- Keeps wheel splash out of the upper body of a mobile robot, all along the inside of one side cover.
- Datum: robot's middle, forward positive; heights from the floor.
- Cover's inner face: 288 mm aside and 473 mm back, corner radius 58; in front, where a second sheet lies inside it, 286 mm aside and 471 mm ahead, corner radius 56. That sheet's rear edge leans, from 204 mm forward at 234 mm high to 213 mm at 249 mm.
- Frame: edge 284 mm aside; end walls' outer faces at ±425 mm.
- Edges to cover: shelf at 234 to 244 mm, and softer seals on it up to 249 mm.
- At each end it runs in past an upright seal that stands on it, 165 to 175 mm aside.
- Gear guards, flush with the frame's edge, slide up and down on it by 22 mm.
- The other cover is this one's mirror image.
- IP44 splash and grit. 80 a year, no cutting dies.

The gap is 4 mm along most of the side, 2 mm further forward and nearly 50 mm at the ends, so a bought strip of one width won't fill it. I cut the whole C-shaped outline from plain closed-cell foam by laser, which needs no die. Self-adhesive foam has its glue on the flat faces, and here the cut edge meets the cover.

The foam is 15 mm thick: 10 for the shelf's edge and 5 for the seals on it. Its outer line follows the cover, with a 2 mm step at 213 mm. Its inner line stands 1.3 mm into the frame, so the free strip is 5.3 mm wide at the back and 3.3 mm in front. That presses it everywhere, yet lets the guards slide.

The step is upright, but the edge of the cover's inner sheet leans. With the step at 205 mm, near the foot of that edge, the foam would seal there only up to 236 mm high; above that a wedge up to 8 mm long would stay 0.7 mm open. So the step stands at 213 mm forward, where the edge passes the foam's top. The sheet's edge then squeezes the foam from 5.3 to 2 mm, over 9 mm at most.

The arms run in to 160 mm aside, so the upright seals have foam under their full thickness. The piece is flat and the same from both faces; turned over, it fits the opposite cover. Its outer edge, wiped clean of soot, is stuck to the cover with contact adhesive, so it comes away with it in service.

The model, in OpenSCAD:

```openscad
// Cover seal. Stuck inside the right cover, it presses on shelf, well seals, gear guards and end walls. Upside down it serves the left.

$fn = 192;

LENGTH = 950;
WIDTH = 580;
CORNER_R = 60;
END = LENGTH / 2;
SIDE = WIDTH / 2;
SKIN = 2;
KINK_X = [140, 238];  // the lower edge of the cover's outer sheet climbs between these, forward of the robot's middle
WALL = 5;
FRAME_X = 420;
FRAME_Y = 284;
SHELF_Z = 244;
SHELF_T = 10;
SHELF_UNDER = SHELF_Z - SHELF_T;
BAY_X = FRAME_X + WALL;
WELL_SEAL_T = 5;
CORNER_SEAL_T = 10;
COVER_SEAL_T = SHELF_T + WELL_SEAL_T;  // it covers the edges of shelf and well seals alike
SEAL_SQUEEZE = 1.3;
CORNER_SEAL_Y = 170;

panel = SKIN;
skirt = 2 * SKIN;
edge = SEAL_SQUEEZE - FRAME_Y;
wall = BAY_X - SEAL_SQUEEZE;
y = -CORNER_SEAL_Y + CORNER_SEAL_T;
step = KINK_X[1] - 25;  // the step stands where the inner sheet's leaning edge passes the foam's top
eps = 0.1;

// A rectangle from x = -half to half and y = low to high, its two low corners rounded.
module tray(half, low, high, r) {
    hull() {
        for (side = [-1, 1])
            translate([side * (half - r), low + r]) circle(r);
        translate([-half, low + r]) square([2 * half, high - low - r]);
    }
}

module cover_inside() {
    tray(END - skirt, skirt - SIDE, y, CORNER_R - skirt);
    intersection() {
        tray(END - panel, panel - SIDE, y, CORNER_R - panel);
        translate([-END, -SIDE]) square([END + step, SIDE]);
    }
}

translate([0, 0, SHELF_UNDER])
    linear_extrude(COVER_SEAL_T)
        difference() {
            cover_inside();
            tray(wall, edge, y + eps, 6);
        }
```
